Exhaust gas leaves a tuned chamber through this pipe and turns back into a silencer that lies alongside. The chamber ends in a neck of 27 mm outside and 25.4 mm inside diameter; from the centre of that end, with z along the gas, the silencer's inlet face is centred at x = 81, z = 15 mm and the gas must enter it turned through 156° towards x. A 3 mm flange with a 26.2 mm hole is welded on at that face, and beyond it the pipe has to guide a sliding perforated core of 26.4 mm bore that starts 5 mm inside the silencer. The gas is very hot, the passage must stay over 19 mm, the silencer's shaking loads the end with about 40 N, and 1,500 pipes are needed a year.

A single bend does the whole job: 156° at a 42 mm radius brings the gas to the silencer, followed by a 15 mm straight. The pipe is S235 tube, 26 × 1.2 mm, mandrel bent, trimmed, and coated after welding.

The radius is 1.6 diameters, which a mandrel bends without folds. The outer wall thins to about 1.2 × 42 / 55 = 0.9 mm, still more than the 0.8 mm neck that it is welded to. The 23.6 mm bore is well over the 19 mm asked.

The flange sits 2 mm along the straight, which leaves 10 mm beyond it. The core laps the last 8 mm with 0.2 mm of play all round, so it stays centred and can still slide as it heats.

The load hardly matters: 40 N over some 82 mm is 3.3 Nm, about 6 MPa in the tube.

The model, in CadQuery:

```python
"""Tail pipe."""

import math
import cadquery as cq

TAIL_D = 26
TAIL_WALL = 1.2
TAIL_R = 42
TAIL_TURN = -156
TAIL_END = 15

d = TAIL_D
wall = TAIL_WALL
radius = TAIL_R
turn = -TAIL_TURN
tail = TAIL_END

c = math.cos(math.radians(turn))
s = math.sin(math.radians(turn))
bend_end = cq.Plane(
    origin=(radius * (1 - c), 0, radius * s),
    xDir=(c, 0, -s),
    normal=(s, 0, c),
)

bend = (
    cq.Workplane("XY")
    .circle(d / 2)
    .circle(d / 2 - wall)
    .revolve(turn, (radius, 0, 0), (radius, 1, 0))
)
straight = (
    cq.Workplane(bend_end)
    .circle(d / 2)
    .circle(d / 2 - wall)
    .extrude(tail)
)
tube = bend.union(straight)

result = tube
```
